This part carries a 1.36 kg three-phase reactor on a cabinet panel and anchors the strap that holds its core together; 20,000 are needed a year. Measured from the centre of the core's underside, which is 90 x 23 mm, the strap's two ends hang down at x = ±45, are 22 wide and 0.6 thick, and stop 14 below. Each end has a window 9.5 wide, from 2.5 to 8.35 below, and must be drawn down by 0.2 and then held against 250 N. The panel has M6 screws at x = ±65. Wires may tug the unit with 60 N across its length, 85 above the datum. The part also earths the core, in dry cabinet air up to 50 °C.

One strip can be foot, stand and hook, so I stamp a hat section from 2 mm S235 in a progressive die and zinc plate it. It is 19.5 high, which leaves 1.7 between the strap's ends, once drawn down, and the foot bends. The uprights stand flush with the core's ends, so the strap lies flat on them.

A tab 8 wide is lanced from each upright. It goes through the window nearly level and is then pressed down to 50 degrees from the upright, so its sloping underside draws the strap tight. The strap's edge bears square to that slope, with 250 / sin 50° = 326 N, 2.93 along the tab from its root. Leaving out friction, the tab sees 326 x 2.93 / (8 x 2²/6) = 179 MPa, or 0.76 of yield.

The pads are 24 wide with 7 mm holes. The tug twists each with 3.1 N m, about 98 MPa of shear or 0.7 of yield. That is the part's weakest point after the tab.

The part in CadQuery (millimetres):

```python
"""Base, with its tabs pressed down as in the finished unit; they are stamped at 85 degrees from the upright.

The origin lies on the panel, 19.5 below the centre of the core's underside; z points up.
"""

from math import cos, radians, sin, tan
import cadquery as cq

CORE_L = 90
BASE_L, BASE_W, BASE_H, BASE_T, BASE_BEND, PAD_R = 143, 24, 19.5, 2, 1.6, 3
FIX_HOLE, FIX_PITCH = 7, 130
TAB_W, TAB_ROOT, TAB_L, TAB_BEND, TAB_ANGLE = 8, 13.6, 4.5, 0.5, 50
PILOT = 4  # die pilot in the middle of base and strap

angle = radians(TAB_ANGLE)

x_out = CORE_L / 2
x_in = x_out - BASE_T
x = (x_in + x_out) / 2
tip = (x + TAB_L * sin(angle), TAB_ROOT - TAB_L * cos(angle))

base = (
    cq.Workplane("XZ")
    .polyline([
        (-BASE_L / 2, 0), (-x_in, 0), (-x_in, BASE_H - BASE_T),
        (x_in, BASE_H - BASE_T), (x_in, 0), (BASE_L / 2, 0),
        (BASE_L / 2, BASE_T), (x_out, BASE_T), (x_out, BASE_H),
        (-x_out, BASE_H), (-x_out, BASE_T), (-BASE_L / 2, BASE_T),
    ])
    .close()
    .extrude(BASE_W / 2, both=True)
)

# inside of the bends, then outside
base = (
    base.edges("|Y")
    .filter(lambda e: abs(e.Center().x) < x_out + 1 and 1 < e.Center().z < BASE_H - 1)
    .fillet(BASE_BEND)
)
base = (
    base.edges("|Y")
    .filter(lambda e: abs(e.Center().x) < x_out + 1 and not 0.01 < e.Center().z < BASE_H - 0.01)
    .fillet(BASE_BEND + BASE_T)
)

base = base.edges("|Z").edges("<X or >X").fillet(PAD_R)

base = (
    base.copyWorkplane(cq.Workplane("XY", origin=(0, 0, BASE_H)))
    .pushPoints([(-FIX_PITCH / 2, 0), (FIX_PITCH / 2, 0)])
    .hole(FIX_HOLE)
    .copyWorkplane(cq.Workplane("XY", origin=(0, 0, BASE_H)))
    .hole(PILOT)
)

# a tab is lanced out of each upright
base = base.cut(
    cq.Workplane("XY", origin=(0, 0, TAB_ROOT - TAB_L / 2)).box(BASE_L, TAB_W, TAB_L)
)

half = BASE_T / 2
dx, dz = half * cos(angle), half * sin(angle)
miter = half * tan(angle / 2)
tab = (
    cq.Workplane("XZ")
    .polyline([
        (x_out, TAB_ROOT + BASE_T),
        (x_out, TAB_ROOT + miter),
        (tip[0] + dx, tip[1] + dz),
        (tip[0] - dx, tip[1] - dz),
        (x_in, TAB_ROOT - miter),
        (x_in, TAB_ROOT + BASE_T),
    ])
    .close()
    .extrude(TAB_W / 2, both=True)
    .edges("|Y")
    .edges(cq.selectors.NearestToPointSelector((x_out, 0, TAB_ROOT + miter)))
    .fillet(TAB_BEND)
    .edges("|Y")
    .edges(cq.selectors.NearestToPointSelector((x_in, 0, TAB_ROOT - miter)))
    .fillet(TAB_BEND + BASE_T)
)

result = base.union(tab).union(tab.mirror("YZ"))
```
